Design the floor and front stop for a robot's battery, which slides in and out from the rear. Datum: the pack's centre in plan, the top of the steel plate below it; front is -y.

- Pack: 130 wide, 190 long, 90 high, 4.3 kg, with edges rounded to 4.
- Two straps hold it down. Each has feet 24 wide that reach x = ±86 and must stand level with the pack's floor.
- The straps' M4 screws go into the plate at x = ±78, y = -60 and 52.
- Another piece stops the pack at the rear.
- If the robot hits a wall, the pack pushes forward with 140 N.
- Dry, indoors, now and then damp.
- 200 a year.

One strip of 1.52 mm DC01 does it, laser-cut with a single bend and zinc plated. The floor is as wide as the pack, 130 mm, and ends 2 mm short of its rear.

The front end turns up to 24 mm, leaving 0.5 mm before the pack. If the pack bore only on the lip's upper edge, 140 N × 22.5 mm over a width of 130 mm would bend it at 63 MPa, well below yield.

Two cross arms, 172 by 24 mm, reach out under the straps' feet. Feet and pack then stand on the same thickness of sheet, and the straps' own four screws hold the tray through 4.5 mm holes. It needs no fasteners of its own, and nothing stands up in the pack's way.

The model, in build123d:

```python
"""Battery tray."""

from build123d import *

def shifted(points, x=0, y=0):
    return [(a + x, b + y) for a, b in points]


SHEET_T = 1.52
CLEAR = {3: 3.4, 4: 4.5, 5: 5.5, 6: 6.6}
SIDES = (1, -1)
BATTERY, BATTERY_Y, BATTERY_PLAY, BATTERY_STOP = (130, 190, 90), 10, 0.5, 24      # it slides out to the rear, under its straps
STRAP_Y = (-50, 62)
STRAP_W = 24
STRAP_SCREW_X = 78


def folded(t, *corners):
    """The section of a strip that is bent along this centre line, at an inside radius of one thickness."""
    with BuildSketch() as section:
        with BuildLine():
            FilletPolyline(*corners, radius=1.5 * t)
        trace(line_width=t)
    return section.sketch


STRAP_SCREWS = [(s * STRAP_SCREW_X, y) for y in STRAP_Y for s in SIDES]

front = -BATTERY[1] / 2 - BATTERY_PLAY - SHEET_T / 2
with BuildPart() as tray:
    extrude(Plane.YZ * folded(SHEET_T, (front, BATTERY_STOP), (front, SHEET_T / 2), (BATTERY[1] / 2 - 2, SHEET_T / 2)), BATTERY[0] / 2, both=True)
    with BuildSketch(), Locations(*[(0, y - BATTERY_Y) for y in STRAP_Y]):
        RectangleRounded(2 * STRAP_SCREW_X + 16, STRAP_W, 3)
    extrude(amount=SHEET_T)
    with Locations(*shifted(STRAP_SCREWS, y=-BATTERY_Y)):
        Hole(CLEAR[4] / 2, 5)

result = tray.part
```
